A driverless forklift is craned on a four-leg sling. Its two rear legs need lifting points on top of the two rear posts.

- Each post is an upright box section, 60 × 40 mm outside with a 6 mm wall. Its open top end is 30 mm below the underside of the roof.
- The roof is a 5 mm sheet that lies on the lifting point. It has a 22 mm hole on the post's axis.
- The rigger screws in a DIN 580 M20 eye bolt from above, with its collar on the roof and 30 mm of thread below the collar.
- Pull: 8 kN upward on each point, with the sling leg at up to 45°.
- A 40 mm steel angle that carries the roof is welded against one narrow side of the post's top.
- Sheet covers lie flat on one broad side of the post and run on up to the roof's top face.
- The lifting point itself may not stand above the roof.
- 300 a year.

The space from post to roof is 30 mm, so I fill it with one block of 30 mm plate on the post's own 60 × 40 mm outline. S355 welds directly to the post and to the roof angle. The corners have a 9 mm radius to follow the box section, so one weld runs all round without a step. Flush sides leave no corner for a fillet, and a bead that stands proud would hold off the covers and the roof angle. On a square edge, grinding that bead flush would take most of it away. So the block's lower edge has a 4 mm × 45° bevel all round, which leaves 2 mm of the post's wall to stand on. The weld fills the bevel and is ground flush where the covers and the angle lie.

An M20 thread goes right through on the axis. The roof takes 5 mm of the eye bolt's 30, which leaves 25 mm in the block. At 8 kN the thread sees about 8,000 / (π × 20 × 25 × 0.5) = 10 MPa in shear. A leg at 45° adds an equal side pull, which bends the weld round the post. That weld is about 184 mm long and has to be proved in a lifting test.

The outline is flame-cut, the bevel ground and the hole drilled and tapped, with no other machining. The block is welded on and painted with the chassis. Its top lies flush under the roof.

The model, in FreeCAD:

```python
"""Crane socket. Caps a post, whose top end is at z = 0. For craning it takes a DIN 580 M20 eye bolt (1200 kg straight up, 860 kg with the sling leg at 45°)"""

import FreeCAD as App
import Part
from FreeCAD import Vector

HEAVY = 30
POST_W = 60
POST_D = 40
POST_WALL = 6
BEVEL = 4  # groove for the weld to the post, which is ground flush

socket = Part.makeBox(POST_W, POST_D, HEAVY, Vector(-POST_W / 2, -POST_D / 2, 0))
uprights = [e for e in socket.Edges if abs(e.CenterOfMass.z - HEAVY / 2) < 1e-6]
socket = socket.makeFillet(1.5 * POST_WALL, uprights)
bottom = [e for e in socket.Edges if abs(e.CenterOfMass.z) < 1e-6]
socket = socket.makeChamfer(BEVEL, bottom)
socket = socket.cut(Part.makeCylinder(20 / 2, HEAVY))

result = socket
Part.show(result)
```
